Please design the holder for the bumper drum on a greenhouse robot's tool. As the tool moves forward, the drum must be the first thing to touch the leaves, ahead of the cameras and of your part.

Take the tool changer's front face as datum, with Z forward along the tool's axis. The face is 84 mm across and has four M5 threads, 12 deep, on a 62 mm circle at 20°, 160°, 200° and 340° from X. The drum is solid acetal, 74 mm in diameter and 68 long, 0.4 kg. Its axis runs along Y at Z = 85, and each end has a central M6 thread, 17 deep. A camera sits at Y = 58 and beyond, up to Z = 25.

Allow for a push of 100 N on the drum from any side before the arm stops. Everything gets wet with spray. Weight here costs payload. We build 20 robots a year, each with one.

A fork that holds the drum by both ends leaves its front free. The arms end 28 mm beyond the drum's axis and the drum 37 mm beyond it, so the drum leads by 9 mm.

The arms are 18 mm thick. An M6 screw goes through each, with 10 mm of nylon under its head and the head sunk in the other 8 mm, so nothing catches on stems. Outside they reach Y = 52, clear of the camera at 58.

An 8 mm flange, 76 mm across, takes the four M5 screws. The stem is only 40 mm wide in X, which leaves the screws free beside it; they go in before the drum. A 100 N push at the drum's axis bends the stem at the flange with 7.7 N m, under 1 MPa on 38 x 40 mm.

Such low stress allows PA12, which is light. Sintering makes flange, stem and fork in one piece with no tooling for 20 a year, and paint closes the surface against spray.

CAD program (OpenSCAD, mm):

```openscad
// Tool yoke. Z = 0 is the arm's flange; the changer's front face, the brief's datum, lies at Z = 76 (YOKE_Z).

$fn = 144;
eps = 0.01;

CLEAR_5 = 5.5;  // ISO 273 medium
CLEAR_6 = 6.6;
HEAD_6 = 10;  // ISO 4762

PANEL_T = 3;
ADAPTER = [80, 28];
CHANGER = [84, 24, 21];
YOKE_PCD = 62;
DRUM = [74, 68];
DRUM_Z = 161;
FORK = [28, 104];  // the fork: half its width, where it begins
FORK_ARM = 18;
YOKE_Z = ADAPTER[1] + PANEL_T + CHANGER[1] + CHANGER[2];

half = FORK[0];
start = FORK[1];
inner = DRUM[1] / 2;
outer = DRUM[1] / 2 + FORK_ARM;

side = [
    [-19, YOKE_Z + 4], [19, YOKE_Z + 4], [19, start - 8, 6], [outer, start + 8, 8],
    [outer, DRUM_Z + half], [inner, DRUM_Z + half], [inner, DRUM_Z - 40, 2],
    [-inner, DRUM_Z - 40, 2], [-inner, DRUM_Z + half], [-outer, DRUM_Z + half],
    [-outer, start + 8, 8], [-19, start - 8, 6]
];
plan = [
    [-20, YOKE_Z], [20, YOKE_Z], [20, start + 8], [half, start + 22],
    [half, DRUM_Z + half, half - 1], [-half, DRUM_Z + half, half - 1],
    [-half, start + 22], [-20, start + 8]
];

function xy(c) = [c[0], c[1]];
function unit(v) = v / norm(v);

// The arc of radius r that rounds corner p between its neighbours a and b.
function arc(a, p, b, r) =
    let (
        u = unit(a - p),
        v = unit(b - p),
        h = acos(u * v) / 2,
        centre = p + unit(u + v) * r / sin(h),
        from = p + u * r / tan(h) - centre,
        a0 = atan2(from[1], from[0]),
        turn = sign(cross(v, u)) * (180 - 2 * h),
        n = ceil($fn * abs(turn) / 360)
    )
    [for (i = [0 : n]) centre + r * [cos(a0 + turn * i / n), sin(a0 + turn * i / n)]];

// A flat polygon; a corner is [x, y] or [x, y, its own radius].
module outline(corners) {
    n = len(corners);
    polygon([
        for (i = [0 : n - 1])
            let (c = corners[i], p = xy(c))
            each len(c) == 3
                ? arc(xy(corners[(i + n - 1) % n]), p, xy(corners[(i + 1) % n]), c[2])
                : [p]
    ]);
}

module rod(d, z0, z1) {
    translate([0, 0, z0]) cylinder(d = d, h = z1 - z0);
}

module yoke_screws(z) {
    for (a = [20, 160, 200, 340])
        rotate([0, 0, a]) translate([YOKE_PCD / 2, 0, z]) children();
}

module drum_screws(out) {
    for (s = [-1, 1])
        translate([0, s * (DRUM[1] / 2 + out), DRUM_Z]) rotate([-90 * s, 0, 0]) children();
}

module yoke() {
    difference() {
        union() {
            rod(76, YOKE_Z, YOKE_Z + 8);
            intersection() {
                rotate([90, 0, 90]) linear_extrude(80, center = true) outline(side);
                rotate([90, 0, 0]) linear_extrude(120, center = true) outline(plan);
            }
        }
        yoke_screws(YOKE_Z) rod(CLEAR_5, -eps, 8 + eps);
        drum_screws(4) rod(CLEAR_6, -4 - eps, 15);
        drum_screws(10) rod(HEAD_6 + 1, 0, 15);
    }
}

yoke();
```
